- Driven pulley on the hollow input of a 50:1 reducer that turns a wafer robot.
- Belt: HTD 3M, 9 mm wide. The motor pulley has 30 teeth and flanges, and runs at 3000 rpm; the reducer's input needs 1500 rpm.
- Datum: the end face of the reducer's input, which points down. The belt's middle runs 1 mm below it.
- Input: 42 mm outside, 29 mm bore, six M3 threads, 4.5 mm deep, on a 35.5 mm circle.
- The reducer's still housing begins 6 mm above the datum.
- A plastic tube of 26.9 mm, full of wires, passes through the middle and hardly turns. Nothing may touch it.
- Load: 68 N m at the reducer's output at most.
- Room air; screws are driven from below.
- Yearly need: 150.

Halving 3000 rpm from 30 teeth takes 60 teeth, which gives a tip diameter of 56.5 mm.

- **Turned 6061, anodised.** Recess and bore come from the lathe; holes and teeth are then cut on the mill. The load is light: with the reducer about 75% efficient, 68 / (50 × 0.75) = 1.8 N m, or 63 N in the belt.
- **Recess 42 mm wide and 4.5 mm deep.** The belt's middle lies only 1 mm below the input's end, so the pulley has to reach up round it. The recess also centres it. At this depth the rim stays 1.5 mm clear of the still housing.
- **11 mm high, without flanges.** The belt has 1 mm to spare at each edge, and the motor pulley's flanges guide it.
- **29 mm bore.** It continues the reducer's bore and leaves about 1 mm round the tube.
- **6.5 mm web.** An M3 x 10 screw then enters the input by 3.5 mm, short of the thread's end.
- **Rim.** Almost 6 mm of metal remains between tooth grooves and recess.

CAD program (CadQuery, mm):

```python
"""Turn pulley. z = 0 is the belt's middle, 1 mm below the brief's datum; +z points up, to the reducer."""

import math
import cadquery as cq

CLEAR = {2.5: 2.9, 3: 3.4, 4: 4.5, 5: 5.5, 6: 6.6, 8: 9}
FIT = 0.03
EDGE = 0.4
BODY_LEFT = -165
REDUCER_OUT, REDUCER_LENGTH, REDUCER_BORE, REDUCER_IN_D, REDUCER_IN_PCD = 21, 55.5, 29, 42, 35.5  # hollow strain wave unit, size 25
INPUT_SCREWS = 6
MOTOR_SQUARE = 40
GROOVE_ROOT, GROOVE_DEPTH, GROOVE_TIP = 0.99, 1.32, 0.24  # HTD 3M: a groove's root radius, depth and tip radius
BELT_PITCH, BELT_LAND = 3, 0.38
MOTOR_TEETH = 30
TURN_TEETH = 60
TURN_BELT_TEETH = 130
BELT_DROP, INPUT_PULLEY_H = 34.5, 11  # a drive belt's middle, under its reducer's seat


def pitch_r(teeth):
    return teeth * BELT_PITCH / (2 * math.pi)


def belt_course(wheels):
    """The pitch line, anticlockwise round wheels (x, y, radius; negative on the belt's back): at each the normal where it lands, its wrap, and the span that follows."""
    normals, spans = [], []
    for (x, y, r), (x2, y2, r2) in zip(wheels, wheels[1:] + wheels[:1]):
        distance = math.hypot(x2 - x, y2 - y)
        normals.append(math.atan2(y2 - y, x2 - x) - math.acos((r - r2) / distance))
        spans.append(math.sqrt(distance ** 2 - (r - r2) ** 2))
    wraps = [(math.copysign(1, r) * (normals[k] - normals[k - 1])) % math.tau * abs(r) for k, (_, _, r) in enumerate(wheels)]
    return [(wheel, normals[k - 1], wraps[k], spans[k]) for k, wheel in enumerate(wheels)]


def tightened(wheels_at, slack, taut, length):
    """The course at the setting between slack and taut that takes up a belt of this length."""
    for _ in range(50):
        middle = (slack + taut) / 2
        course = belt_course(wheels_at(middle))
        slack, taut = (middle, taut) if sum(wrap + span for _, _, wrap, span in course) < length else (slack, middle)
    return course


def groove_angle(course, k):
    """The angle at which a belt's tooth lies on its wheel k."""
    (_, _, r), normal, _, _ = course[k]
    landed = sum(wrap + span for _, _, wrap, span in course[:k])
    return math.degrees(normal + (BELT_PITCH / 2 - landed) % BELT_PITCH / r)


def drive_course(teeth, belt_teeth, side):
    wheels_at = lambda x: [(0, 0, pitch_r(teeth)), (side * x, 0, pitch_r(MOTOR_TEETH))]
    return tightened(wheels_at, MOTOR_SQUARE, -BODY_LEFT, belt_teeth * BELT_PITCH)


TURN_COURSE = drive_course(TURN_TEETH, TURN_BELT_TEETH, -1)


def toothed(teeth, start, height):
    """The blank of a pulley, with a gap at that angle."""
    tips = pitch_r(teeth) - BELT_LAND
    gap_l = 4 * GROOVE_ROOT  # runs out past the tips
    return (
        cq.Workplane("XY", origin=(0, 0, -height / 2))
        .circle(tips)
        .extrude(height)
        .polarArray(tips - GROOVE_DEPTH + gap_l / 2, 0, 360, teeth)
        .slot2D(gap_l, 2 * GROOVE_ROOT)
        .cutBlind(height)
        .edges("|Z")
        .filter(lambda e: math.hypot(e.Center().x, e.Center().y) > tips - FIT)
        .fillet(GROOVE_TIP)
        .rotate((0, 0, 0), (0, 0, 1), start)
    )


top = INPUT_PULLEY_H / 2
reducer_input_z = REDUCER_OUT + 1 - REDUCER_LENGTH
pulley = toothed(TURN_TEETH, groove_angle(TURN_COURSE, 0), INPUT_PULLEY_H)

# a bore that locates on the reducer's input, with its lead-in
pulley = (
    pulley.faces(">Z").workplane(origin=(0, 0, top))
    .circle(REDUCER_IN_D / 2)
    .cutBlind(-(top - BELT_DROP - reducer_input_z))
    .faces(">Z").edges()
    .filter(lambda e: e.geomType() == "CIRCLE" and abs(e.radius() - REDUCER_IN_D / 2) < FIT)
    .chamfer(EDGE)
)

# the through bore and the input's screws
pulley = (
    pulley.faces(">Z").workplane(origin=(0, 0, top))
    .hole(REDUCER_BORE)
    .faces(">Z").workplane(origin=(0, 0, top))
    .polarArray(REDUCER_IN_PCD / 2, 0, 360, INPUT_SCREWS)
    .hole(CLEAR[3])
)

result = pulley
```
